A robot's lidar looks out through a slot above the front cover. This piece is the floor of that slot: it hides the chassis and must not throw light back.
- x runs across, y backward from the robot's middle.
- It is fixed to the cover's level ABS flange, whose flat part runs from 219 mm out at the sides and y = −244 in front to about 20 mm further in.
- The lidar is 76 mm across, at (0, −178).
- Pillars 14 mm thick stand at (±110, −135).
- The cover comes off forward with this piece on it, past lidar and pillars.
- A recess breaks the flange in front, 182 mm wide and back to y = −234.
- The cover ends at y = 0.
- No load but handling. 150 a year.

A flat piece is enough, so I rout it from 2 mm matt black ABS sheet. A laser would melt the edges and give off hydrogen cyanide; the tightest inside corner has a radius of 8 mm, so a 6 mm cutter gets round it. It needs no paint, and solvent cement bonds it to the ABS flange.

Its outer edge follows the flat of the flange. The inside is shaped by how the cover comes off. Lidar and pillars must leave through the back, so the piece is a U, with a 292 mm wide opening behind y = −150. The pillars' fronts are at −142 and pass freely.

An 80 mm slot runs from that opening round the lidar and leaves 2 mm beside it, so little of the chassis shows. In front, a notch 190 mm wide and back to y = −231 keeps the sheet out of the recess.

The model, in CadQuery:

```python
"""Slot liner. The matt black floor of the lidar slot."""

import math
import cadquery as cq

Z = cq.Vector(0, 0, 1)


def tan(angle):
    return math.tan(math.radians(angle))


BASE_W, BASE_L = 464, 514
CORNER_R, END_R, SIDE_R, SIDE_BREAK, BOW = 125, 1000, 800, 70, 6
LINER_T, LINER_GROW, LINER_ROOM = 2, -13.5, (146, 150)
LINER_NOTCH = (190, -231)
LINER_START = 2
LIDAR_Y = -178
LIDAR_D = 76


def rounded_path(points, radii, left=0):
    """Lines and arcs along a polyline with rounded corners, set off to its left."""
    points = [cq.Vector(*p) for p in points]
    ways = [(b - a).normalized() for a, b in zip(points, points[1:])]
    here = points[0] + Z.cross(ways[0]) * left
    path = cq.Workplane("XY").moveTo(here.x, here.y)
    for corner, a, b, r in zip(points[1:], ways, ways[1:], radii):
        hand = math.copysign(1, a.cross(b).z)
        centre = corner - a * (r * math.tan(a.getAngle(b) / 2)) + Z.cross(a) * (hand * r)
        arc = [centre + Z.cross(w) * (left - hand * r) for w in (a, (a + b).normalized(), b)]
        start, middle, end = [(p.x, p.y) for p in arc]
        path = path.lineTo(*start).threePointArc(middle, end)
    last = points[-1] + Z.cross(ways[-1]) * left
    return path.lineTo(last.x, last.y)


def half_plan(start=0):
    """Corners and radii of the front half of the base, anticlockwise."""
    half, tip = BASE_W / 2, BASE_L / 2 + END_R * (1 / math.cos(math.radians(BOW)) - 1)
    x = (half - (tip - SIDE_BREAK) * tan(BOW)) / (1 - tan(BOW) ** 2)
    right = [(x, x * tan(BOW) - tip), (half, -SIDE_BREAK), (half, -start)]
    return [*((-u, v) for u, v in right[::-1]), (0, -tip), *right], [SIDE_R, CORNER_R, END_R, CORNER_R, SIDE_R]


def front_notch(width, y):
    return (
        cq.Workplane("XY")
        .center(0, y - 20)
        .rect(width, 40)
        .extrude(LINER_T)
        .edges("|Z")
        .fillet(8)
    )


room = (
    cq.Workplane("XY")
    .rect(2 * LINER_ROOM[0], 2 * LINER_ROOM[1])
    .extrude(LINER_T)
    .edges("|Z")
    .fillet(12)
)
slot = (
    cq.Workplane("XY")
    .slot2D(-2 * LIDAR_Y + LIDAR_D + 4, LIDAR_D + 4, 90)
    .extrude(LINER_T)
)

liner = (
    rounded_path(*half_plan(LINER_START), -LINER_GROW)
    .close()
    .extrude(LINER_T)
    .cut(room)
    .cut(slot)
    .cut(front_notch(*LINER_NOTCH))
)

result = liner
```
